- Holds 0.1 kg of dirt in a robot vacuum and leads clean air back to the fan; lifted out by hand
- Datum: floor under the robot's middle; y to the tail, z up, mm
- Well: 113.4 × 61.4 at its foot, y −38.7 to 22.7, bottom z 15.5; ahead of y −25.1 only above z 36.3
- Shelf of the well: z 64, x ±62.6, y −44.6 to 85.4; finger rooms beside it to x ±87, y −2 to 38; lid's ribs at z 75
- Air in: 50 × 7 through the bottom, y −18 to −11, foam seal under z 16
- Air out: 27 across at y 66, foam seal under z 64
- Dirt must not fall back through the inlet
- Well openings for holding the bin: x ±60.5 to 63.5, y 5.5, 13.6 long, edge underside z 51
- Filter tray above; its magnet cup hangs at (40, −30) down to z 49.8, and it must not seat turned round
- Cover over the rim at z 72, on foam squeezed to 1.4; it has the grips for lifting, and its hooks, 9 wide at y 22, catch under z 64.2 from x ±63.2 outward
- Fill level visible
- 50,000 a year

The owner should see when it is full, so the bin is clear ABS, injection moulded with 1.6 mm walls and 1° of draft. A deep box holds the dirt, and a shallow shelf runs back over the fan.

The inlet rises through the floor as a chimney to z 38.6, level with the inside of the foot's step. Dirt settles round it, and a flap can be fixed on the step to close it.

Two latch arms, 12 mm wide and about 1.6 mm thick at the root, hang from the rim. They bend 0.8 mm over some 19.5 mm, a strain of 1.5 × 1.6 × 0.8 / 19.5² = 0.5 %, which ABS takes repeatedly. Their barbs are ramped at 35° from the pull, so that a straight pull frees the bin. An arm takes about 2.7 N to bend, and at a friction of 0.6, usual for ABS on ABS, the pair lets go at 2 × 2.7 × (0.6 + 0.70) / (1 − 0.6 × 0.70) = 12 N. A ramp of 55° would need 2 × 2.7 × (0.6 + 1.43) / (1 − 0.6 × 1.43) = 77 N, and from a friction of 0.7 it would lock.

A rib at x −40 stands to z 56.5. A tray put in the wrong way round lands its magnet cup on the rib and stays visibly high.

The model, in build123d:

```python
"""Dust bin."""

import math
from build123d import *

SIDES = (1, -1)
WALL = 2
DRAFT = 0.7
FLOOR_Z = 11
FAN_Y = 66
EYE_D = 27
BIN_Z, BIN_X, BIN_FRONT, BIN_BACK, BIN_WALL = 16, 56, -38, 22, 1.6
STEP_Y, STEP_Z = -24.4, 37  # the bin's foot is set back behind the battery
SHELF_Z, SHELF_X, SHELF_FRONT, SHELF_BACK, SHELF_R, BIN_TOP, FLANGE = 64, 60.2, -42.2, 83, (6, 26), 72, 1.7
SLOT_X, SLOT_FRONT, SLOT_BACK = 25, -18, -11
CHIMNEY_Z = STEP_Z + BIN_WALL
THIN_GASKET_GAP = 1.4
FINGER_Z = 53
GRIP_Y = 22
HOOK_X = 63.9
HOOK_Z = 64.2
LATCH_X, LATCH_Y, LATCH_W, LATCH_T, LATCH_BARB, LATCH_RAMP = 63.5, 5.5, 12, 1.6, 0.8, 35  # the ramp's angle is measured from the pull
LATCH_Z = FINGER_Z - WALL
LATCH_TIP_Z = LATCH_Z - LATCH_BARB / math.tan(math.radians(LATCH_RAMP))
FILTER = (90, 40, 10)
TRAY_T = 1.4
TRAY_Z, TRAY_BACK = SHELF_Z + BIN_WALL + THIN_GASKET_GAP, BIN_BACK + 4.6
BIN_MAGNET = (40, -30.3, 51)


def lean(length, draft=DRAFT):
    return abs(length) * math.tan(math.radians(draft))


def post(x, y, root, tip, d, draft=DRAFT):
    """A boss or a cored hole along z: d at its tip, wider by the draft at its root."""
    plane = Plane((x, y, root), x_dir=(1, 0, 0), z_dir=(0, 0, tip - root))
    if not draft:
        return Solid.make_cylinder(d / 2, abs(tip - root), plane)
    return Solid.make_cone(d / 2 + lean(tip - root, draft), d / 2, abs(tip - root), plane)


def frame(x0, x1, y0, y1, z, r=0, grow=0):
    """A rectangle at height z; r is its corner radius, or (front, rear)."""
    (x0, x1), (y0, y1) = sorted((x0, x1)), sorted((y0, y1))
    wire = Wire.make_polygon([(x0 - grow, y0 - grow, z), (x1 + grow, y0 - grow, z), (x1 + grow, y1 + grow, z), (x0 - grow, y1 + grow, z)])
    face = Face(wire)
    for radius, y in zip(r if isinstance(r, tuple) else (r, r), (y0 - grow, y1 + grow)):
        if radius:
            face = face.fillet_2d(radius + grow, [v for v in face.vertices() if abs(v.Y - y) < 1e-6])
    return face.outer_wire()


def block(x0, x1, y0, y1, root, tip, r=0, draft=DRAFT, grow=0):
    """A rib, pad or pocket along z: of these sizes at its tip, wider by the draft at its root."""
    if not draft:
        return Solid.extrude(Face(frame(x0, x1, y0, y1, root, r, grow)), (0, 0, tip - root))
    return Solid.make_loft([frame(x0, x1, y0, y1, root, r, grow + lean(tip - root, draft)), frame(x0, x1, y0, y1, tip, r, grow)], ruled=True)


def cut(*solids):
    add(list(solids), mode=Mode.SUBTRACT)


def bin_box(top, floor, grow):
    """The bin's deep part with its stepped foot, grown."""
    return block(-BIN_X, BIN_X, BIN_FRONT, BIN_BACK, top, floor, 5, 1, grow) - block(-2 * BIN_X, 2 * BIN_X, 2 * BIN_FRONT, STEP_Y - grow, FLOOR_Z, STEP_Z - grow, draft=1)


def slot_box(root, tip, grow, draft=DRAFT):
    return block(-SLOT_X, SLOT_X, SLOT_FRONT, SLOT_BACK, root, tip, 2, draft, grow)


def shelf_box(root, tip, grow, draft=1):
    return block(-SHELF_X, SHELF_X, SHELF_FRONT, SHELF_BACK, root, tip, SHELF_R, draft, grow)


def bin_room(depth, top):
    """The bin's deep part and its shelf, depth inside their outer faces."""
    return [bin_box(SHELF_Z + depth + 0.5, BIN_Z + depth, -depth), shelf_box(top, SHELF_Z + depth, -depth)]


FILTER_Z = TRAY_Z + TRAY_T - FILTER[2]

root, key_x, key_y = BIN_TOP - 1.5, -BIN_MAGNET[0], SHELF_FRONT + TRAY_BACK - BIN_MAGNET[1]
with BuildPart() as dust_bin:
    add([*bin_room(0, BIN_TOP), shelf_box(BIN_TOP, root, FLANGE),
         *[block(s * (SHELF_X - 0.5), s * (HOOK_X - 0.1), GRIP_Y + y - 0.75, GRIP_Y + y + 0.75, BIN_TOP, HOOK_Z) for s in SIDES for y in (-3.4, 0, 3.4)]])
    for s in SIDES:  # latches, which catch under the floor of the finger room and let go at a pull
        with BuildSketch(Plane.XZ.offset(-LATCH_Y)):
            Polygon(*[(s * (LATCH_X + dx), z) for dx, z in ((-4, BIN_TOP), (-4, root), (-0.3 - LATCH_T, root), (0.3 - LATCH_T, LATCH_Z - 3.7), (-0.3, LATCH_Z - 3.7),
                                                            (LATCH_BARB, LATCH_TIP_Z - 0.4), (LATCH_BARB, LATCH_TIP_Z), (0, LATCH_Z), (-0.25, BIN_TOP))][::s], align=None)
        extrude(amount=LATCH_W / 2, both=True)
    cut(*bin_room(BIN_WALL, BIN_TOP + 1))
    add([slot_box(BIN_Z + 1, CHIMNEY_Z, 1.4),
         block(key_x - 0.5, key_x + 0.5, key_y, BIN_BACK - 0.8, BIN_Z + 1, FILTER_Z - TRAY_T - 0.5)])  # a tray that is the wrong way round stands on this rib
    cut(slot_box(BIN_Z - 1, CHIMNEY_Z + 1, 0), post(0, FAN_Y, SHELF_Z - 1, BIN_TOP, EYE_D, 0))

result = dust_bin.part
```
